Design the fixed upper skin of a small aircraft's pod; 100 are needed a year. Heights are from the level side seam, where it meets the lower skin over a backing strip 10 mm wide and 6 mm high, whose top is 4 mm above the seam, and y runs aft from the aircraft's datum. The outside must match a nose cap at y = 70 (30 mm half width, 40 mm high) and end at y = 1545 on a 6 mm firewall (86 and 146 mm). It is widest at y = 820, with 143 and 174 mm. A wing with its chord plane at 116 mm must drop in from above, its leading edge entering the pod near y = 869. Two removable covers reach from y = 225 to 1514, and arches bonded inside the skin carry their screws. It sees airflow at 36 m/s, sun and petrol vapour.

The skin only has to hold its shape in the airflow, since the frame beneath carries the loads. I vacuum-form it from 3 mm ABS sheet, because one tool then gives the whole double curve. At y = 820 the sheet stretches from 286 mm across to an arch of about 500 mm, 1.75 times, so it thins to about 1.7 mm on average, near the 1.8 mm drawn; sheet of 1.8 mm would end at about 1.0 mm. The tail stretches most, from 172 mm to about 390 mm, 2.3 times, and thins to about 1.3 mm, well under the wall drawn; there the firewall and the last arch stiffen it. Bare ABS turns brittle in the sun and is attacked by petrol, so the skin is painted with petrol-proof polyurethane, inside too, except where it is bonded. The sides lean in from the seam by about 3° at the tail and 5° at the wing, so the shell pulls off the tool.

One continuous opening, cut by the router, serves both covers and the wing. It starts at y = 225, follows the 75 mm height along the front bay, climbs to 109 mm at the wing's leading edge, dips to about 88 mm under the wing, runs on at 114 mm behind it and ends at y = 1514. Without the dip the wing could not be lowered in. The closed nose and a 31 mm band at the tail keep the two sides together until the arches are bonded in. The edges stop 0.15 mm short of the seam, the nose cap and the tail end, so that formed parts never butt hard.

CAD program (CadQuery, mm):

```python
"""Upper shell."""

import math
import cadquery as cq

BUTT = 0.15  # how far a formed skin stops short of its seam
GAP = 0.5  # round hatches and covers
SEAM_Z = 470
POD_ROWS = [  # y, half width, height over the seam, depth under it, fullness above, fullness below
    (20, 0, 0, 0, 0.6, 0.6), (35, 14, 17, 14, 0.6, 0.6), (70, 30, 40, 33, 0.6, 0.6), (140, 54, 76, 57, 0.6, 0.62),
    (260, 88, 125, 84, 0.62, 0.65), (420, 118, 163, 100, 0.63, 0.68), (620, 137, 177, 103, 0.63, 0.7),
    (820, 143, 174, 100, 0.63, 0.72), (1020, 140, 165, 97, 0.64, 0.75), (1200, 130, 157, 93, 0.67, 0.79),
    (1330, 117, 152, 87, 0.72, 0.8), (1440, 102, 149, 72, 0.77, 0.8), (1545, 86, 146, 53, 0.8, 0.8)]
NOSE_Y, POD_END = POD_ROWS[0][0], POD_ROWS[-1][0]
POD_LEAN = {1: 0.07, -1: 0.1}  # both halves lean in from the seam: the chine, and the draft
POD_WALL = 1.8
CAP_Y = 70  # seam of the nose cap
HATCH_Y, FAIRING_Y, HATCH_Z, HATCH_R = 225, 818, 75, 20
BAY_Y, FAIRING_END = 1398, 1514  # behind the wing the fairing is the lid of the engine bay
WING_Z = 586  # the wing's chord plane; this and SEAM_Z are heights over the runway, all others are from the seam or the chord plane
APEX_Y, ROOT_CHORD = 840, 540
TIP_X, TIP_Y, TIP_CHORD = 1465, 1225, 260
WING_THICK = (0.07, 0.053)  # of the chord, over and under the chord plane
WING_WALL = 1.2


def sin(degrees):
    return math.sin(math.radians(degrees))


def cos(degrees):
    return math.cos(math.radians(degrees))


def root(f, low, high):
    """Where f changes its sign between low and high."""
    rising = f(low) < 0
    for _ in range(24):
        mid = (low + high) / 2
        low, high = (mid, high) if (f(mid) < 0) == rising else (low, mid)
    return low


def steps(low, high, count):
    return [low + (high - low) * k / count for k in range(count + 1)]


def both_sides(*runs):
    """An outline that is symmetric about x = 0, from the curves (lists of points) of its left side."""
    mirrored = [[(-x, y) for x, y in run[::-1]] for run in runs[::-1]]
    outline = cq.Workplane("XY")
    for run in runs:
        outline = outline.spline(run)
    outline = outline.lineTo(*mirrored[0][0])
    for run in mirrored:
        outline = outline.spline(run)
    return outline.close()


def pod_row(y):
    """The row of POD_ROWS at any y, on smooth curves."""
    knots, u = [math.sqrt(r[0] - NOSE_Y) for r in POD_ROWS], math.sqrt(y - NOSE_Y)
    k = min(sum(knot <= u for knot in knots), len(knots) - 1) - 1

    def slope(i, c):
        a, b = max(i - 1, 0), min(i + 1, len(knots) - 1)
        rates = [(POD_ROWS[q][c] - POD_ROWS[p][c]) / (knots[q] - knots[p]) for p, q in ((a, i), (i, b)) if p != q]
        return (rates[0] * (knots[b] - knots[i]) + rates[-1] * (knots[i] - knots[a])) / (knots[b] - knots[a])

    h = knots[k + 1] - knots[k]
    t = (u - knots[k]) / h
    return [(1 + 2 * t) * (1 - t) ** 2 * POD_ROWS[k][c] + t * (1 - t) ** 2 * h * slope(k, c)
            + t * t * (3 - 2 * t) * POD_ROWS[k + 1][c] + t * t * (t - 1) * h * slope(k + 1, c) for c in range(1, 6)]


def pod_skin(y, t, side):
    """The outer skin over (side 1) or under (-1) the seam; t is 0 on the middle line and +-1 at the seam."""
    width, up, down, full_up, full_down = pod_row(y)
    high, full = (up, full_up) if side > 0 else (-down, full_down)
    s, q = abs(t), 1 - abs(t)
    across = s ** 3 + 3 * q * s * s * (1 - POD_LEAN[side]) + 3 * q * q * s * full
    return cq.Vector(math.copysign(width * across, t), y, high * (3 * q * s * s * full + 3 * q * q * s + q ** 3))


def pod_normal(y, t, side):
    across = pod_skin(y, t + 1e-4, side) - pod_skin(y, t - 1e-4, side)
    return across.cross(pod_skin(y + 0.01, t, side) - pod_skin(y - 0.01, t, side)).normalized() * side


def pod_point(y, t, depth=0.0):
    """A point of the upper half, depth inside the skin, and still at y."""
    side = -1 if abs(t) == 1 else 1
    point = pod_skin(y, t, side)
    if depth:
        n = pod_normal(y, t, side)
        point = point - cq.Vector(n.x, 0, n.z) * (depth / (1 - n.y ** 2))
    return cq.Vector(point.x, y, 0) if abs(t) == 1 else point


def pod_round(y, z, depth=0.0):
    """The t at which the skin has the height z."""
    return root(lambda t: pod_point(y, t, depth).z - z, 0, 1)


def pod_x(y, z, depth=0.0):
    return pod_point(y, pod_round(y, z, depth), depth).x


def pod_arch(y, depth=0.0, way=1):
    return cq.Edge.makeSpline([pod_point(y, way * t, depth) for t in steps(-1, 1, 24)], parameters=list(range(25)))


def pod_section(y):
    outer, inner = pod_arch(y), pod_arch(y, POD_WALL, -1)
    return cq.Wire.assembleEdges([
        outer, cq.Edge.makeLine(outer.endPoint(), inner.startPoint()),
        inner, cq.Edge.makeLine(inner.endPoint(), outer.startPoint())])


def pod_shell(first, last):
    """The skin of the upper half of the pod."""
    stations = steps(first, last, max(round((last - first) / 35), 4))
    return cq.Solid.makeLoft([pod_section(y) for y in stations])


class Foil:
    """A straight-tapered lifting surface, mirrored about x = 0: span along x, chord along y, thickness along z."""

    def __init__(self, first, last, wall):
        """first, last: x, leading edge, chord, height over and under the chord plane."""
        self.first, self.last, self.wall = first, last, wall

    def row(self, x):
        f = (abs(x) - self.first[0]) / (self.last[0] - self.first[0])
        return [a + (b - a) * f for a, b in zip(self.first[1:], self.last[1:])]

    def y(self, x, share):
        """The y at that share of the chord."""
        return self.row(x)[0] + share * self.row(x)[1]

    def point(self, x, t, side, depth=0.0):
        """A point of the NACA four-digit outline, depth inside the skin; t runs from nose (0) to tail (1)."""
        lead, chord, up, down = self.row(x)
        chord, high = chord - 2 * self.wall, (up if side > 0 else down) - self.wall
        z = high * (2.969 * t - 1.26 * t ** 2 - 3.516 * t ** 4 + 2.843 * t ** 6 - 1.036 * t ** 8)
        rise = high * (2.969 - 2.52 * t - 14.064 * t ** 3 + 17.058 * t ** 5 - 8.288 * t ** 7)
        out = (self.wall - depth) / math.hypot(rise, 2 * chord * t)
        return cq.Vector(x, lead + self.wall + chord * t * t - rise * out, (z + 2 * chord * t * out) * side)

    def z(self, x, y, side, depth=0.0):
        if y <= self.y(x, 0) + depth:
            return 0
        return self.point(x, root(lambda t: self.point(x, t, side, depth).y - y, 0, 1) if y < self.y(x, 1) - self.wall else 1, side, depth).z


WING = Foil((0, APEX_Y, ROOT_CHORD, *(ROOT_CHORD * t for t in WING_THICK)), (TIP_X, TIP_Y, TIP_CHORD, *(TIP_CHORD * t for t in WING_THICK)), WING_WALL)
WING_LIFT = WING_Z - SEAM_Z


def wing_junction(y):
    """The x at which the pod meets the wing's lower skin."""
    def over(t):
        point = pod_point(y, t)
        return point.z - WING_LIFT - WING.z(point.x, y, -1, -GAP)

    return pod_point(y, root(over, 0.02, 0.9)).x


def wing_root(share):
    """The y at which the leading (share 0) or the trailing edge (1) leaves the pod."""
    return root(lambda y: WING.y(pod_x(y, WING_LIFT, POD_WALL), share) - y, APEX_Y, POD_END)


ROOT_LEAD, ROOT_TRAIL = wing_root(0), wing_root(1)


def hatch_edge():
    """The left edge of the hatch, from its round front corner aft."""
    corner = []
    for a in steps(0, 90, 6):
        y = HATCH_Y + HATCH_R - HATCH_R * cos(a)
        corner.append((pod_x(y, HATCH_Z) - HATCH_R + HATCH_R * sin(a), y))
    return corner, [(pod_x(y, HATCH_Z), y) for y in steps(HATCH_Y + HATCH_R, FAIRING_Y, 14)]


def cheek_x(y):
    return pod_x(y, HATCH_Z + (WING_LIFT - 7 - HATCH_Z) * (y - FAIRING_Y) / (ROOT_LEAD - 2 - FAIRING_Y))


def cheek_edge():
    """The edge that climbs from the hatch to the wing's leading edge."""
    return [(cheek_x(y), y) for y in steps(FAIRING_Y, ROOT_LEAD - 2, 4)]


def tail_edge():
    """The side of the engine bay, and the round rear corner of the wing fairing."""
    side = [(pod_x(y, WING_LIFT - 2), y) for y in steps(BAY_Y, FAIRING_END - HATCH_R, 4)]
    x = side[-1][0] - HATCH_R
    return side, [(x + HATCH_R * cos(a), FAIRING_END - HATCH_R + HATCH_R * sin(a)) for a in steps(0, 90, 6)]


def junction_edge(first):
    start, end = ROOT_LEAD + first, ROOT_TRAIL - 4
    return [(wing_junction(y), y) for y in (start + (end - start) * s ** 1.8 for s in steps(0, 1, 18))]


def pod_opening():
    cheek, junction, (side, corner) = cheek_edge(), junction_edge(9), tail_edge()
    return both_sides(*hatch_edge(), cheek, cheek[-1:] + junction[:1] + junction[2:] + side[:1], side, corner)


above_seam = cq.Workplane("XY", origin=(0, POD_END / 2, BUTT)).box(400, 2000, 300, centered=(True, True, False))

result = (
    cq.Workplane(obj=pod_shell(CAP_Y + BUTT, POD_END - BUTT))
    .intersect(above_seam)
    .cut(pod_opening().extrude(200))
)
```
